The top of a pneumatic lift table carries a pallet nest of up to 30 kg on four M8 threads, 100 mm square, and nothing may stand above its upper face. It also closes the cylinder: underneath it is an upright sleeve, 89.96 mm outside and 40 mm inside, with a 46 × 2 O-ring in its end and air at up to 1 MPa. The sleeve offers M6 threads 34 mm from the axis at 0°, 90°, 180° and 270°, for low-head screws 4 mm high at the head, and a 4 mm dowel standing 4 mm out at 34 mm and 45°. A rubbery stop ring, 28 to 36 mm across, strikes the middle from below with 3.5 kN. The whole table has to fit a 135 mm square, and 1,500 are made a year.

The nest's threads and the sleeve's screws decide the outline: a 120 mm square leaves 10 mm of metal outside the M8 centres. It is milled on both faces from aluminium 6061-T6, 8 mm thick, and anodised.

A register of 90.05 mm, 1.5 mm deep, centres the plate on the sleeve. Its flat floor also closes the cylinder and meets the stop ring, so no separate end cover is needed. The stop's blow governs the 6.5 mm left there: bent between the screws, it sees about 0.6 × 3,500 / 6.5² = 50 MPa, far below yield. Air at 1 MPa over the 50 mm circle inside the O-ring, with the plate again held at the screws, gives only about 1.96 × 25² / 6.5² = 29 MPa.

The dowel hole has 0.1 mm of play, because the register already does the centring and the dowel only sets the angle. Counterbores 4.2 mm deep put the screw heads 0.2 mm under the upper face.

The part in CadQuery (millimetres):

```python
"""Table plate."""

from math import cos, radians, sin, tan
import cadquery as cq

EDGE = 0.5
SMALL_EDGE = 0.3
DRILL_POINT = 140
FLAT_BOTTOM = 180
PLATE_W = 120
PLATE_T = 8
MOUNT_PITCH = 100
MOUNT_THREAD = 8  # ISO 261 M8
TABLE_REGISTER_DEPTH = 1.5  # centres the table on the sleeve
TABLE_REGISTER_PLAY = 0.05
SCREW_CLEAR_D = 6.6
SCREW_SINK_D = 11
SCREW_SINK_DEPTH = 4.2
SLEEVE_D = 90
PIN_CIRCLE_R = 34
DOWEL = (4, 8, 4)
DOWEL_PLAY = 0.1
DOWEL_END_ROOM = 0.5
TABLE_DOWEL_ANGLE = 45


def polar(radius, angle):
    return (radius * cos(radians(angle)), radius * sin(radians(angle)))


def point_length(diameter, point=DRILL_POINT):
    return diameter / 2 * tan(radians(90 - point / 2))


TABLE_REGISTER_D = SLEEVE_D + TABLE_REGISTER_PLAY
TABLE_SCREWS = [polar(PIN_CIRCLE_R, angle) for angle in range(0, 360, 90)]
TABLE_DOWEL_AT = polar(PIN_CIRCLE_R, TABLE_DOWEL_ANGLE)


def from_below(room, x=0, y=0, z=0):
    return room.rotate((0, 0, 0), (1, 0, 0), 180).translate((x, y, z))


def drilling(*steps, mouth=0, point=DRILL_POINT):
    """The room of a hole: (diameter, depth) steps, a chamfered mouth and the drill's point."""
    first, last = steps[0], steps[-1]
    outline = [(0, 1), (first[0] / 2 + mouth + 1, 1), (first[0] / 2, -mouth)] if mouth else [(0, 1), (first[0] / 2, 1)]
    for (diameter, depth), (smaller, _) in zip(steps, steps[1:]):
        outline += [(diameter / 2, -depth), (smaller / 2, -depth)]
    outline += [(last[0] / 2, -last[1]), (0, -last[1] - point_length(last[0], point))]
    return cq.Workplane("XZ").polyline(outline).close().revolve(360, (0, 0), (0, 1))


def screw_sink():
    return drilling((SCREW_SINK_D, SCREW_SINK_DEPTH), (SCREW_CLEAR_D, PLATE_T), mouth=SMALL_EDGE)


def dowel_hole(dowel, play):
    diameter, _, proud = dowel
    return drilling((diameter + play, proud + DOWEL_END_ROOM), mouth=SMALL_EDGE)


def plate_blank():
    return (
        cq.Workplane("XY")
        .box(PLATE_W, PLATE_W, PLATE_T, centered=(True, True, False))
        .edges("|Z")
        .chamfer(EDGE)
        .faces("|Z")
        .edges()
        .chamfer(EDGE)
        .faces(">Z")
        .workplane(origin=(0, 0, PLATE_T))
        .rarray(MOUNT_PITCH, MOUNT_PITCH, 2, 2)
        .hole(MOUNT_THREAD)
        .edges("%CIRCLE")
        .chamfer(SMALL_EDGE)
    )


table = plate_blank()
# The sleeve's register, dowel and sunk screws
table = table.cut(
    from_below(drilling((TABLE_REGISTER_D, TABLE_REGISTER_DEPTH), mouth=SMALL_EDGE, point=FLAT_BOTTOM))
)
table = table.cut(from_below(dowel_hole(DOWEL, DOWEL_PLAY), *TABLE_DOWEL_AT, TABLE_REGISTER_DEPTH))
for x, y in TABLE_SCREWS:
    table = table.cut(screw_sink().translate((x, y, PLATE_T)))

result = table
```
